- What it does: slides along a guide tube under a weight bench and carries the foot of the backrest. A pin locks it in place.
- Datum: the locking pin's axis, where it crosses the guide tube's centreline.
- Guide tube: 40 mm square, level. A plastic liner at each end of the slider runs on it: 45.7 mm square outside, 35 mm deep, with 11 mm studs above and below, 23 mm in from the slider's end.
- Locking pin: M18 x 1.5 barrel, entering from one side. It screws into a tapped boss, 28 mm across and 12 mm long, which is welded to the slider over the pin's hole.
- Backrest pivot: 83 mm behind the datum and 44 mm above it, held by a plate on each side.
- Room: the pin travels from 139 to 554 mm behind the guide tube's front bolt; the rear bolt is at 918 mm.
- Load at the pivot: 3.3 kN forward and 1.3 kN down.
- Indoors, with sweat and dust. 2,000 a year.

The forward push acts 44 mm above the guide tube, so it tries to tip the slider: 3.3 kN x 44 mm = 145 Nm. The liners resist this, and the further apart they are, the less they press. A length of 200 mm puts their centres 165 mm apart, and the tipping load on each is 0.88 kN. At 100 mm long it would be 2.2 kN.

The body is 50 x 50 x 2 tube in mild steel S235. Its 46 mm bore takes the liners with 0.3 mm to spare, and its flat sides take the pivot plates' welds.

The pin's hole is 19 mm wide, in one wall, 49 mm from the front end. Its edge is then 4.5 mm behind the front liner, so the barrel passes clear of the plastic. Two pairs of 12 mm holes catch the liners' studs.

The tube is sawn, drilled in a jig, and powder coated after welding.

The part in CadQuery (millimetres):

```python
"""Slider.

The origin is the middle of the front end; z runs to the rear and -x is up.
The brief's datum, the pin's axis, is at z = 49.
"""

import cadquery as cq

SQUARE = 50
WALL, BORE_R = 2, 1  # tube wall, and the tube's inside corners
SLIDER_L = 200
SLIDER_PIN = 49
STUD_AT = 23
STUD_HOLE = 12
BARREL_THREAD = 18

bore = (
    cq.Workplane("XY")
    .rect(SQUARE - 2 * WALL, SQUARE - 2 * WALL)
    .extrude(SLIDER_L)
    .edges("|Z")
    .fillet(BORE_R)
)
stud_holes = (
    cq.Workplane("YZ")
    .pushPoints([(0, STUD_AT), (0, SLIDER_L - STUD_AT)])
    .circle(STUD_HOLE / 2)
    .extrude(SQUARE, both=True)
)
# through the -y wall only
pin_hole = (
    cq.Workplane("XZ")
    .center(0, SLIDER_PIN)
    .circle((BARREL_THREAD + 1) / 2)
    .extrude(SQUARE)
)

result = (
    cq.Workplane("XY")
    .rect(SQUARE, SQUARE)
    .extrude(SLIDER_L)
    .edges("|Z")
    .fillet(WALL + BORE_R)
    .cut(bore)
    .cut(stud_holes)
    .cut(pin_hole)
)
```
